An indoor camera quadcopter of about 70 g flies on four propellers, each on its own motor. This one turns anticlockwise seen from above. Heights in mm are from the top face of the motor can.

- Shaft: 1.0 diameter, ending at height 5. A fixed boss round it reaches height 1.
- Guard: spokes and rim up to height 1.3; tabs up to 6.9, nowhere closer than 36 to the axis.
- Thrust: 0.17 N in a hover, up to 0.37 N with a full cell.
- Motor: 0.77 mN m/A, rated at 1.6 A; the hover should stay below that.
- Must stay on in flight, yet pull off by hand for replacement.
- It will hit walls and furniture.

100,000 a year, at toy prices.

A large disc saves shaft power, but it also takes more torque for the same thrust. Two blades of 66 mm diameter hover at an estimated 1.45 A, under the motor's 1.6 A, and leave 3 mm to the guard. Both figures for thrust and current are to be tested.

The blade angle falls from 30° at the root to 11° at the tip. From 16 mm radius outward this keeps the pitch between 36 and 41 mm. The chord is widest at 16 mm radius, where it measures 8.1 mm, and the blade thins from 1.3 to 0.8 mm toward the tip.

PP bends in a knock where a brittle plastic would crack, and it moulds cheaply. The hub's bore guides the shaft first, then grips its last 2 mm at 0.97 mm diameter until the shaft bottoms. It should come off at about 35 N, an estimate, against 0.37 N of thrust. The hub starts at height 1.5 and clears the boss by 0.5 mm.

The model, in CadQuery:

```python
"""Propeller CCW. Z is the motor's axis; z = 0 lies 23.5 below the top face of the motor can (MOTOR_TOP)."""

from math import cos, radians, sin
import cadquery as cq

PLAY = 0.1
LEAD_IN = 0.3
SHAFT_D, SHAFT_OUT = 1, 5
MOTOR_TOP = 23.5
PROP_D, PROP_Z, PROP_TOP = 66, 27.8, 33.4
HUB_Z, HUB_D, SPINNER_D = 25, 5.4, 4.2
PROP_BORE, PROP_GRIP_L = 0.97, 2  # it grips the shaft's end and comes off at about 35 N
BLADE = [(1.2, 3.8, 30, 1.3), (5, 5.8, 29, 1.2), (10, 7.5, 25, 1.1), (16, 8.1, 20, 1), (22, 7.6, 16, 0.95), (28, 6, 13, 0.9), (PROP_D / 2, 4, 11, 0.8)]
BLADE_EDGE, CAMBER = 0.4, 0.04


def blade_section(radius, chord, angle, thickness):
    """A cambered section with a land at both edges; its leading edge is the higher one, toward +y."""
    point = lambda u, lift: (u * chord / 2 * cos(radians(angle)), PROP_Z + u * chord / 2 * sin(radians(angle)) + lift)
    top, under = ([point(-1, side * BLADE_EDGE / 2), point(0.1, CAMBER * chord + side * thickness / 2), point(1, side * BLADE_EDGE / 2)] for side in (1, -1))
    return (
        cq.Workplane("YZ", origin=(radius, 0, 0))
        .spline(top)
        .lineTo(*under[-1])
        .spline(under[::-1])
        .close()
        .val()
    )


hub, spinner = HUB_D / 2, SPINNER_D / 2
blade = cq.Workplane(obj=cq.Solid.makeLoft([blade_section(*row) for row in BLADE]))

dome = PROP_TOP - spinner
propeller = (
    cq.Workplane("XZ")
    .polyline([(0, PROP_TOP), (0, HUB_Z), (hub - 0.3, HUB_Z), (hub, HUB_Z + 0.3), (hub, PROP_Z), (hub - 0.1, PROP_Z + 1.5), (spinner + 0.1, PROP_Z + 2.1), (spinner, dome)])
    .threePointArc((spinner * cos(radians(45)), dome + spinner * sin(radians(45))), (0, PROP_TOP))
    .close()
    .revolve(360, (0, 0, 0), (0, 1, 0))
    .union(blade)
    .union(blade.rotate((0, 0, 0), (0, 0, 1), 180))
)

bore, guide, end = PROP_BORE / 2, (SHAFT_D + PLAY / 2) / 2, MOTOR_TOP + SHAFT_OUT  # pressed on the 1 mm shaft until it bottoms
shaft_hole = (
    cq.Workplane("XZ")
    .polyline([(0, HUB_Z), (guide + LEAD_IN, HUB_Z), (guide, HUB_Z + LEAD_IN), (guide, end - PROP_GRIP_L - 0.2), (bore, end - PROP_GRIP_L), (bore, end), (0, end)])
    .close()
    .revolve(360, (0, 0, 0), (0, 1, 0))
)

result = propeller.cut(shaft_hole)
```
